On top of a servo motor, this part carries the power socket and covers the opening where the leads come up. Measure from its front face and its foot. The round socket enters from the front with a spigot 32.94 mm across for 8.5 mm, then 29.94 mm with an O-ring, 15 mm in all; it must not turn or come out, and has a hole for a set screw in its side, 5.1 mm across and 2 mm deep, 5 mm behind the front face. The cable plug, 45 mm across, lies in front over the motor's flat top, which is 1 mm below the foot. M4 screws come at 9 and 83 mm, 29.5 mm either side of centre, through a gasket. The leads' opening, 38 mm across and 12 mm long, is centred at 73 mm. Four 3.5 mm leads each need a loop of 10.5 mm radius inside. Coolant jets and cable pull act on it; 1500 a year.

The plug sets the height: with the socket's axis 26 mm above the foot, it clears the motor's top by 26 + 1 − 22.5 = 4.5 mm. Round that axis I draw a round-backed vault of 24 mm radius with 4 mm walls. Its inside covers the 38 mm opening and leaves room for the loops.

It is a gravity die casting in A356. All sides have draft, and the inside is open to the foot, so it needs no core.

The front wall is left thick and is bored in two steps, 33 and 30 mm. An M5 set screw enters the wide step from the side, 5 mm in. It holds and clocks the socket, and the O-ring never rubs over its hole. A plinth 71 mm wide and 9 mm high takes the four screws on milled seats. Foot and front are machined flat for the gasket and the socket.

The model, in FreeCAD:

```python
"""Power housing."""

import math

import FreeCAD as App
import Part
from FreeCAD import Vector

STOCK = 1.5  # machining stock on castings
DRAFT = 1.5
LEAD_IN = 0.5
CLEARANCE = {2.5: 2.9, 3: 3.4, 4: 4.5, 5: 5.5, 6: 6.6, 8: 9, 10: 11}  # ISO 273 medium
POWER_L = 84
POWER_R = 24
POWER_AXIS = 26
POWER_EDGE = 2
PLINTH_L, PLINTH_W, PLINTH_H, PLINTH_CORNER = 92, 71, 9, 5
POWER_WALL = 4
POWER_FRONT = 16
POWER_M = 4
POWER_SCREW_XS = (9, 83)
POWER_SCREW_Y = 29.5
POWER_SINK_D = 8
POWER_SEAT = 4.2
SOCKET_D = 33
SOCKET_STEP = 9
SOCKET_SEAL_D = 30
LOCK_M = 5
LOCK_X = 5


def polar(r, angle):
    return r * math.cos(math.radians(angle)), r * math.sin(math.radians(angle))


def lean(depth, angle=DRAFT):
    return depth * math.tan(math.radians(angle))


POWER_SCREWS = [(x, side * POWER_SCREW_Y) for x in POWER_SCREW_XS for side in (-1, 1)]
SOCKET_BORE = [(SOCKET_D / 2 + LEAD_IN, 0), (SOCKET_D / 2, LEAD_IN), (SOCKET_D / 2, SOCKET_STEP), (SOCKET_SEAL_D / 2 + LEAD_IN, SOCKET_STEP),
               (SOCKET_SEAL_D / 2, SOCKET_STEP + LEAD_IN), (SOCKET_SEAL_D / 2, POWER_FRONT + 1)]


def bore(points, d, z0, z1):
    return [Part.makeCylinder(d / 2, z1 - z0, Vector(x, y, z0)) for x, y in points]


def plinth_outline(x0, x1, half, z):
    """A rectangle with its two corners at x1 rounded."""
    r = PLINTH_CORNER
    mid = polar(r, 45)[0]
    a, b = Vector(x0, -half, z), Vector(x1 - r, -half, z)
    c, d = Vector(x1, r - half, z), Vector(x1, half - r, z)
    e, f = Vector(x1 - r, half, z), Vector(x0, half, z)
    return Part.Wire([
        Part.LineSegment(a, b).toShape(),
        Part.Arc(b, Vector(x1 - r + mid, r - half - mid, z), c).toShape(),
        Part.LineSegment(c, d).toShape(),
        Part.Arc(d, Vector(x1 - r + mid, half - r + mid, z), e).toShape(),
        Part.LineSegment(e, f).toShape(),
        Part.LineSegment(f, a).toShape(),
    ])


def vault(radius, x0, x1, edge):
    """A round-backed block along x, drafted all round."""
    shoulder = polar(radius, DRAFT)
    foot, top = shoulder[0] + lean(POWER_AXIS + shoulder[1] + STOCK), POWER_AXIS + radius + 1
    right = Vector(x0, shoulder[0], POWER_AXIS + shoulder[1])
    left = Vector(x0, -shoulder[0], POWER_AXIS + shoulder[1])
    back = Part.Arc(right, Vector(x0, 0, POWER_AXIS + radius), left).toShape()
    sides = Part.makePolygon([left, Vector(x0, -foot, -STOCK), Vector(x0, foot, -STOCK), right])
    block = Part.Face(Part.Wire([back] + sides.Edges)).extrude(Vector(x1 - x0, 0, 0))

    ends = [(x0, -STOCK), (x1, -STOCK), (x1 - lean(top + STOCK), top), (x0 + lean(top + STOCK), top)]
    profile = Part.makePolygon([Vector(x, -PLINTH_W, z) for x, z in ends + ends[:1]])
    block = block.common(Part.Face(profile).extrude(Vector(0, 2 * PLINTH_W, 0))).removeSplitter()

    end = max(block.Faces, key=lambda f: f.CenterOfMass.x)
    return block.makeFillet(edge, [e for e in end.Edges if e.CenterOfMass.z > 0])


def power_housing_casting():
    front, slope = -STOCK - 1, lean(PLINTH_H + STOCK, 2)
    plinth = Part.makeLoft([plinth_outline(front + s, PLINTH_L - s, PLINTH_W / 2 - s, z)
                            for z, s in ((-STOCK, 0), (PLINTH_H, slope))], True)
    plinth = plinth.makeFillet(1, [e for e in plinth.Edges
                                   if e.CenterOfMass.z > PLINTH_H - 0.01 and e.CenterOfMass.x > 0])
    casting = plinth.fuse(vault(POWER_R, front + 0.3, POWER_L, POWER_EDGE)).removeSplitter()
    return casting.cut(vault(POWER_R - POWER_WALL, POWER_FRONT - 1, POWER_L - POWER_WALL, POWER_EDGE))


# machined flat underneath and at the front
part = power_housing_casting().common(
    Part.makeBox(PLINTH_L + 10, 2 * PLINTH_W, 100, Vector(0, -PLINTH_W, 0)))

socket = [(0, 0), *((x, r) for r, x in SOCKET_BORE), (SOCKET_BORE[-1][1], 0), (0, 0)]
socket = Part.Face(Part.makePolygon([Vector(x, r, POWER_AXIS) for x, r in socket]))
part = part.cut(socket.revolve(Vector(0, 0, POWER_AXIS), Vector(1, 0, 0), 360))

part = part.cut(Part.makeCylinder(LOCK_M / 2, PLINTH_W, Vector(LOCK_X, 0, POWER_AXIS), Vector(0, 1, 0)))

for hole in bore(POWER_SCREWS, CLEARANCE[POWER_M], 0, PLINTH_H) + bore(POWER_SCREWS, POWER_SINK_D, POWER_SEAT, PLINTH_H):
    part = part.cut(hole)

result = part.removeSplitter()
Part.show(result)
```
